- The face to which users bolt grippers on a robot arm; tools are changed often.
- Tool side to ISO 9409-1-31.5-4-M5: four M5 threads and a 5 H7 pin hole on Ø31.5, pilot Ø40 h8, recess Ø20 H7.
- Arm side: a gear output, Ø56, which stands 3 mm proud of its Ø74 housing. It has six M3 threads on Ø49 and, midway between two of them, a 3 mm pin hole on the same circle.
- The locating pin is a diamond pin, which clocks the flange and leaves the centring to the Ø56. It has a collar, Ø4.5 × 1 mm, that must be trapped between the two faces.
- The output has a Ø16.6 opening in its centre with grease behind it.
- 8 kg load; 23 N m peak torque about the axis.
- Dust and splashes. 300 a year.

Tools come and go, so pilot and threads have to stand wear. I turn the flange from C45 and blacken it. The tool's pilot and recess are cut in one chucking, so they run true to each other.

The body is 10 mm thick from the output to the tool face, which gives the M5 threads a length of twice their diameter. They go right through, so an O-ring between them and the output's opening keeps the grease in. A tool screw that reaches in more than 10 mm would press on the output and force the flange off it, or leave the tool loose. Users must be told to stop at 9 mm. The Ø20 recess is 6 mm deep and leaves a closed 4 mm floor.

At the back a Ø56 socket, 2.5 mm deep, centres on the output. Its rim ends 0.5 mm above the gear's housing. A Ø5 counterbore, 1.2 mm deep, traps the pin's collar.

The six M3 heads lie sunk outside the pilot. At 2 kN each and friction of 0.15 they hold 6 × 2,000 × 0.15 × 0.0245 = 44 N m, against 23.

The model, in FreeCAD:

```python
"""Tool flange. ISO 9409-1-31.5-4-M5."""

import math
import FreeCAD as App
import Part
from FreeCAD import Vector

HAND = 93  # wrist centre to the tool face
TICK = 1  # the depth of a zero mark
CORD, GLAND_W, GLAND_DEPTH = 1.5, 2, 1.2  # O-rings and their grooves
CLEAR = {3: 3.4, 4: 4.5, 5: 5.5, 6: 6.6}
HEAD = {3: 5.5, 4: 7, 5: 8.5, 6: 10}

# flat unit size 17
GEAR6_OUT_Z, GEAR6_OUT_D, GEAR6_OUT_PCD, GEAR6_OUT_SCREWS, GEAR6_OUT_M = 15, 56, 49, 6, 3
GEAR6_PIN_PCD = 49
GEAR6_PIN = min(GEAR6_OUT_M, 5)  # the dowel that clocks the output


def polar(r, angle):
    return r * math.cos(math.radians(angle)), r * math.sin(math.radians(angle))


def ring(z, pcd, count, start=None):
    """A bolt circle; by default no screw lies on the middle line."""
    start = 180 / count if start is None else start
    return [Vector(*polar(pcd / 2, start + 360 * k / count), z) for k in range(count)]


WRIST_FACE = 60
ADAPTER6_T = 8
FLANGE_SEAL = 19
GEAR6_X = WRIST_FACE + ADAPTER6_T
PIN6_SEAT = (5, 1.2)
FLANGE_D, FLANGE_T, FLANGE_PILOT, FLANGE_RECESS, FLANGE_PCD = 67, 6.5, 40, 20, 31.5  # ISO 9409-1-31.5-4-M5


def holes(places, diameter, depth):
    """Drills upwards from each place."""
    return [Part.makeCylinder(diameter / 2, depth, p) for p in places]


def band(length, r, z):
    """The outline of a band drawn tight round two circles."""
    h = length / 2
    return Part.Wire([
        Part.Arc(Vector(-h, r, z), Vector(-h - r, 0, z), Vector(-h, -r, z)).toShape(),
        Part.LineSegment(Vector(-h, -r, z), Vector(h, -r, z)).toShape(),
        Part.Arc(Vector(h, -r, z), Vector(h + r, 0, z), Vector(h, r, z)).toShape(),
        Part.LineSegment(Vector(h, r, z), Vector(-h, r, z)).toShape(),
    ])


def zero_mark(place, length):
    """A vee along x. Two of them face each other across each joint, and line up at its zero."""
    slots = [band(length, r, r - TICK) for r in (0.02, TICK + 1.5)]
    return Part.makeLoft(slots, True, True).translated(place)


FLANGE_TOP, FLANGE_SEAT = HAND - GEAR6_X - GEAR6_OUT_Z, 3
EASE = 0.4  # the outside corners are broken

# the turned section, anticlockwise in (radius, z)
out_r, flange_r = GEAR6_OUT_D / 2, FLANGE_D / 2
pilot_r, recess_r = FLANGE_PILOT / 2 - 0.01, FLANGE_RECESS / 2
profile = [
    (out_r, -2.5 + EASE), (out_r + EASE, -2.5),
    (flange_r - EASE, -2.5), (flange_r, -2.5 + EASE),
    (flange_r, FLANGE_T - 1), (flange_r - 1, FLANGE_T),
    (pilot_r, FLANGE_T),
    (pilot_r, FLANGE_TOP - EASE), (pilot_r - EASE, FLANGE_TOP),
    (recess_r + EASE, FLANGE_TOP), (recess_r, FLANGE_TOP - EASE),
    (recess_r, FLANGE_TOP - 6), (0, FLANGE_TOP - 6), (0, 0), (out_r, 0),
]
points = [Vector(r, 0, z) for r, z in profile]
section = Part.Face(Part.makePolygon(points + points[:1]))
piece = section.revolve(Vector(0, 0, 0), Vector(0, 0, 1), 360)

cuts = []
# Counterbores
cuts += holes(ring(FLANGE_SEAT, GEAR6_OUT_PCD, GEAR6_OUT_SCREWS), HEAD[3] + 0.5, FLANGE_T - FLANGE_SEAT)
# Output screws
cuts += holes(ring(0, GEAR6_OUT_PCD, GEAR6_OUT_SCREWS), CLEAR[GEAR6_OUT_M], FLANGE_T)
# Dowel: a diamond pin, so that it and the pilot don't bind
cuts += holes(ring(0, GEAR6_PIN_PCD, 1, 0), GEAR6_PIN, FLANGE_T)
# Tool screws
cuts += holes(ring(0, FLANGE_PCD, 4), 5, FLANGE_TOP)
# Tool dowel
cuts += holes(ring(0, FLANGE_PCD, 1, 180), 5, FLANGE_TOP)
# Collar seat
cuts += holes([Vector(GEAR6_PIN_PCD / 2, 0, 0)], *PIN6_SEAT)
# O-ring groove
groove_r = (FLANGE_SEAL + CORD) / 2
cuts.append(Part.makeCylinder(groove_r + GLAND_W / 2, GLAND_DEPTH).cut(
    Part.makeCylinder(groove_r - GLAND_W / 2, GLAND_DEPTH)))
# Zero mark
cuts.append(zero_mark(Vector(-FLANGE_D / 2 + 2, 0, FLANGE_T), 5))

for tool in cuts:
    piece = piece.cut(tool)

result = piece.removeSplitter()
Part.show(result)
```
